- Floor of a welded bracket that holds a dummy bicycle steerer on a slotted beam.
- Datum: the steerer's axis, y pointing back along the beam.
- Beam: 80 mm wide, with two lengthwise slots 20 mm to each side of its middle that take M8 threads. The bracket slides along it and is clamped by hand tools.
- Two upright steel cheeks, 7.94 mm thick and 68.2 mm apart inside, are welded on top. Their feet run from y -71 to y 118. The welds have 6 mm legs inside, and 3.5 mm legs outside and round the ends.
- M8 cap heads and washers, 13 mm across, must fit between the inside welds.
- Loads, reversing: 243 Nm of pitch, or 189 Nm of roll.
- Two needed per year.

Welding asks for plain mild steel: S235 plate, 9.53 mm thick, laser-cut to 94 x 206 mm and tumbled before it is welded. The cheeks measure 84.1 mm over their outsides, so 5 mm stays free beside each one for the 3.5 mm weld. The plate also stands out 5 mm in front of them and 12 mm behind.

Six 9 mm holes lie over the slots, at y -55, -20 and 116. Roll pulls on one row: 189 / 0.04 = 4.7 kN, or 1.6 kN for each of three M8 screws. Their 13 mm washers clear the inside welds by 1.6 mm.

The cheeks stand 18 mm outside the screw rows. With 2.5 kN in each, the plate bends at the holes with about 18 MPa.

The part in FreeCAD (millimetres):

```python
"""Bracket base."""

import FreeCAD as App
import Part
from FreeCAD import Vector

CELL = 40
BRACKET_W, BRACKET_T, BRACKET_FRONT, BRACKET_REAR, BRACKET_SCREWS = 94, 9.53, -76, 130, (-55, -20, 116)


def pm(size):
    return -size / 2, size / 2


PAIR = pm(CELL)

part = Part.makeBox(BRACKET_W, BRACKET_REAR - BRACKET_FRONT, BRACKET_T,
                    Vector(-BRACKET_W / 2, BRACKET_FRONT, 0))
corners = [e for e in part.Edges if abs(e.Length - BRACKET_T) < 1e-6]
part = part.makeFillet(2, corners)

screws = [Part.makeCylinder(4.5, BRACKET_T + 2, Vector(x, y, -1))
          for x in PAIR for y in BRACKET_SCREWS]
part = part.cut(screws)

result = part
Part.show(result)
```
